A desk box turns a glove's sensor signals into USB data. This part is its lower half, under the circuit board. Datum: the board's centre.

- Board: 80 × 64 × 1.6 mm, with 3.2 mm holes at x = ±35, y = ±27. Both sockets are on its top; their legs stick out below by up to 3 mm.
- Lid: its posts, 6.5 mm across, press on the board round those holes and have pilots 10 mm deep for 2.9 × 13 mm tapping screws (heads 5.5 mm wide, 2.4 mm high). Its walls surround a room of 81 × 65 mm and are 2.4 mm thick.
- In the lid's lower edge, at x = ±41, are grooves 40.6 mm long, 1.6 mm wide and 2.1 mm deep.
- Plugging cables in must not flex or shift the board.
- Four stick-on feet, 10 mm across, go underneath.
- Indoor use, 50 boxes a year.

The board has to be clamped hard, because plugs push on it. So the case is a tray with four stout pillars, 9.5 mm across, that meet the lid's posts through the board. Their tops are 6 mm up, which leaves 4 mm over the 2 mm floor for the sockets' legs.

The rim ends at 7.1 mm, 0.5 mm below the board's top. The lid therefore lands on the board and never on the rim, and the screws always clamp.

Screws enter from below through 3.5 mm holes. Their heads sink into pockets 3 mm deep, and 13 - 3 - 1.6 = 8.4 mm of thread is left for the lid's posts.

A tongue on each side, 40 × 1 × 1.8 mm, fits the lid's groove with 0.3 mm of play and keeps the two halves in line. The outside, 85.8 × 69.8 mm, follows the lid's walls.

Fifty a year don't carry a mould, so the tray is sintered in PA12, floor down.

CAD program (CadQuery, mm):

```python
"""Converter case. The tray under the board. z = 0 is its underside, 6.8 mm below the board's centre. Its rim stops short of the lid, so that the screws always clamp the board; a tongue along each side locates the lid."""

import cadquery as cq

BOARD = (80, 64)
BOARD_THICK = 1.6
BOARD_AT = 6
POSTS = [(x, y) for x in (-35, 35) for y in (-27, 27)]
POST_D = 6.5
CASE_WALL = 2.4
CASE_FLOOR = 2
CASE_HIGH = 24
CASE_CORNER = 4.5
ROOM = tuple(size + 1 for size in BOARD)
CASE = tuple(size + 2 * CASE_WALL for size in ROOM)
TONGUE = (1, 40, 1.8)
HEAD_POCKET = (6.2, 3)
CASE_HOLE, RIM_GAP = 3.5, 0.5

rim = BOARD_AT + BOARD_THICK - RIM_GAP
floor = cq.Workplane("XY", origin=(0, 0, CASE_FLOOR))

room = floor.rect(*ROOM).extrude(CASE_HIGH).edges("|Z").fillet(CASE_CORNER - CASE_WALL)
tongues = (
    cq.Workplane("XY", origin=(0, 0, rim))
    .pushPoints([(way * (ROOM[0] + TONGUE[0]) / 2, 0) for way in (-1, 1)])
    .rect(*TONGUE[:2])
    .extrude(TONGUE[2])
)
posts = floor.pushPoints(POSTS).circle(POST_D / 2 + 1.5).extrude(BOARD_AT - CASE_FLOOR)

case = (
    cq.Workplane("XY")
    .rect(*CASE)
    .extrude(rim)
    .edges("|Z")
    .fillet(CASE_CORNER)
    .faces("<Z")
    .edges()
    .chamfer(1)
    .cut(room)
    .union(tongues)
    .union(posts)
    .faces("<Z")
    .workplane(origin=(0, 0, 0))
    .pushPoints(POSTS)
    .cboreHole(CASE_HOLE, *HEAD_POCKET, BOARD_AT)
)

result = case
```
